When someone leans on the push key of a wearable sensor with 100 N, this part has to end its stroke before the small switch behind it is crushed. The datum is the key's axis at the top of two plastic bosses, which stand 12.5 mm to either side along the key and take 2 mm screws. A 3 mm stem passes through to the switch, and the key's shoulder, 7 mm along that line by 3.2 across, must land at boss height. A foam seal of 18 x 9 mm is held down at the same level. Sideways there is 4.9 mm to a circuit board on one side and 5.7 to a boss on the other; lengthwise 34 mm is free. The stem ends 2.7 mm above the datum at rest, and must stand clear for a rubber tip to be stuck on. Yearly need: 2,000.

This is a short beam with a hole at its most loaded point. I make it a flat strip of 5052-H32 aluminium, laser-cut and tumbled so that no burr cuts the foam.

The shoulder bears on both sides of the hole, about 2.6 mm from the middle. The moment is 50 × (12.5 − 2.6) = 495 N·mm. At the hole, 5.6 mm of width is left, and 2 mm of thickness gives 133 MPa against a yield of 190. At 1.5 mm it would be 236 MPa. At 1.9 mm it would be 147 MPa, which would do, but aluminium sheet isn't stocked at that thickness, and 2 mm is.

The 9 mm width covers the seal and leaves 0.4 mm to the board. The 3.4 mm hole clears the stem by 0.2 mm all round. The screw holes are 2.2 mm, and at 32 mm long the strip keeps 2.4 mm of metal beyond each. The stem's end stands 0.7 mm above the top face, so the tip can be fitted afterwards.

The model, in CadQuery:

```python
"""Key stop."""

import cadquery as cq

PLAY = 0.1  # the corners' radius stays this much under half the width
KEY_STEM_D = 3
KEY_PLAY = 0.2
SEAL_W = 9
STOP_L = 32
STOP_T = 2  # a stock thickness of sheet
STOP_SCREW_PITCH = 25
BOARD_HOLE_D = 2.2

stop = (
    cq.Workplane("XY")
    .box(SEAL_W, STOP_L, STOP_T, centered=(True, True, False))
    .edges("|Z")
    .fillet(SEAL_W / 2 - PLAY)
    .faces(">Z")
    .workplane(origin=(0, 0, STOP_T))
    .hole(KEY_STEM_D + 2 * KEY_PLAY)
    .faces(">Z")
    .workplane(origin=(0, 0, STOP_T))
    .rarray(1, STOP_SCREW_PITCH, 1, 2)
    .hole(BOARD_HOLE_D)
)

result = stop
```
